Job: the key that lets a fan tray into its bay. Datum: tray centre plane (x), fan outlet face (y, positive into the switch), bay floor (z).

The bay's key pattern is fixed. It takes an upright plate 1 mm thick between x -14.3 and -13.3, from z 4 to 14.1, reaching y 75.4. Outboard of this it takes a level open eye, x -20.7 to -15.4 and y 67.4 to 72, top at z 14.7, with a lead-in rising at its inner end.

The tray floor's top is at z 0.7, with 2 mm rivets at x ±3.5, y 68. Two 4.2 mm standoffs rise from it at x ±9.3, y 68. A circuit board 26 wide lies above at z 8, and a connector hangs under it to z 3 between x ±5. A plastic shelf at x -14.5, z 10.6 to 11.9, backs the plate sideways.

Expect knocks from clumsy insertion, no steady load. 100,000 a year.

The pattern asks for 1 mm plate, so the whole key is folded from 1 mm DC01 steel in a progressive die and blackened.

The foot lies flat on the tray floor, where it stays 1.3 mm below the hanging connector. It runs across to x 12.8 and passes over both standoffs, with 4.5 mm holes that clear them by 0.15 mm all round. Two rivets between them hold it.

The upright blade rises at the left, 0.3 mm outside the board's edge. Its leading corners are rounded, so it finds the keyway without catching. At the top the sheet folds outward to form the eye, with bars 1.2 mm wide, and its inner end turns up 24 degrees as the lead-in.

The part in CadQuery (millimetres):

```python
"""Key bracket."""

import math

import cadquery as cq

T, RELIEF = 0.7, 0.8
STANDOFF_D = 4.2
RIVET_HOLE = 2.1
BOARD_SCREW_X, BOARD_SCREW_Y, KEY_RIVET_X = 9.3, 68, 3.5
KEY_X, KEY_T, KEY_R, KEY_Y, KEY_Z, HORN = -14.3, 1, 0.5, (64.7, 75.4), (4, 14.7), (72.3, 14.1)
EYE_X, EYE_Y, EYE_BAR, EYE_R, LIP_L, LIP_ANGLE = (-20.7, -15.4), (67.4, 72), 1.2, 1, 3.6, 24
FOOT_END, FOOT_REAR, STANDOFF_HOLE = 12.8, 71.5, STANDOFF_D + 0.3


def folded(plane, points, t, r):
    """The section of bent sheet along its middle line, with one bend."""
    start, corner, end = (cq.Vector(*p) for p in points)
    u, v = (corner - start).normalized(), (end - corner).normalized()
    m, n = cq.Vector(-u.y, u.x) * (t / 2), cq.Vector(-v.y, v.x) * (t / 2)
    setback = (r + t / 2) * math.tan(u.getAngle(v) / 2)
    p, q = corner - u * setback, corner + v * setback
    a, b, c, d, e, f, g, h = (
        (w.x, w.y) for w in (start + m, p + m, q + m, end + n, end - n, q - n, p - m, start - m)
    )
    # the arcs end on the second leg, then on the first
    c = ((q + n).x, (q + n).y)
    return (
        plane.moveTo(*a).lineTo(*b).tangentArcPoint(c, relative=False).lineTo(*d)
        .lineTo(*e).lineTo(*f).tangentArcPoint(g, relative=False).lineTo(*h).close()
    )


def across(y):
    """The x-z plane at y. It faces -y, out of the switch."""
    return cq.Workplane("XZ", origin=(0, y, 0))


mid_x, eye_z, foot_z, blade_top = KEY_X + KEY_T / 2, KEY_Z[1] - KEY_T / 2, T + KEY_T / 2, KEY_Z[1] - KEY_R - 1.5 * KEY_T
angle = math.radians(LIP_ANGLE)
knee = cq.Vector(EYE_Y[1], eye_z)
lip, square = cq.Vector(math.cos(angle), math.sin(angle)), cq.Vector(-math.sin(angle), math.cos(angle))
tip = knee + lip * LIP_L

# blade
blade = (
    cq.Workplane("YZ", origin=(KEY_X, 0, 0))
    .polyline([(KEY_Y[0], KEY_Z[0]), (KEY_Y[1], KEY_Z[0]), (KEY_Y[1], HORN[1]), HORN, (HORN[0], blade_top), (KEY_Y[0], blade_top)])
    .close()
    .extrude(KEY_T)
)
blade = blade.edges("|X").edges(">Y").edges("<Z").fillet(1.5)
blade = blade.edges("|X").edges(">Z").fillet(1)
blade = blade.edges("|X").edges("<Y").edges(">Z").fillet(0.8)

# foot, which passes over the standoffs and is riveted to the floor
foot = folded(
    across(FOOT_REAR), [(mid_x, KEY_Z[0]), (mid_x, foot_z), (FOOT_END, foot_z)], KEY_T, KEY_R
).extrude(FOOT_REAR - KEY_Y[0])
for x, d in ((BOARD_SCREW_X, STANDOFF_HOLE), (KEY_RIVET_X, RIVET_HOLE)):
    foot = foot.cut(
        cq.Workplane("XY", origin=(0, BOARD_SCREW_Y, T))
        .pushPoints([(-x, 0), (x, 0)])
        .circle(d / 2)
        .extrude(KEY_T)
    )

arm = folded(
    across(EYE_Y[1] - RELIEF), [(mid_x, KEY_Z[0]), (mid_x, eye_z), (EYE_X[1], eye_z)], KEY_T, KEY_R
).extrude(EYE_Y[1] - RELIEF - EYE_Y[0])

# eye with its lead-in lip
eye = folded(
    cq.Workplane("YZ", origin=(EYE_X[0], 0, 0)),
    [(EYE_Y[0], eye_z), (knee.x, knee.y), (tip.x, tip.y)],
    KEY_T,
    KEY_R,
).extrude(EYE_X[1] - EYE_X[0])
corners = [
    eye.edges(cq.selectors.NearestToPointSelector(p)).val()
    for p in ((EYE_X[0], EYE_Y[0], eye_z), (EYE_X[0], tip.x, tip.y), (EYE_X[1], tip.x, tip.y))
]
eye = eye.newObject(corners).fillet(EYE_R)

end = knee + lip * (LIP_L - EYE_BAR)
low, high = end - square * (2 * KEY_T), end + square * KEY_T
opening = (
    cq.Workplane("YZ", origin=(EYE_X[0] + EYE_BAR, 0, 0))
    .polyline([
        (EYE_Y[0] + EYE_BAR, eye_z + KEY_T),
        (EYE_Y[0] + EYE_BAR, eye_z - KEY_T),
        (low.x, low.y),
        (high.x, high.y),
    ])
    .close()
    .extrude(EYE_X[1] - EYE_X[0] - 2 * EYE_BAR)
)

result = blade.union(foot).union(arm).union(eye.cut(opening))
```
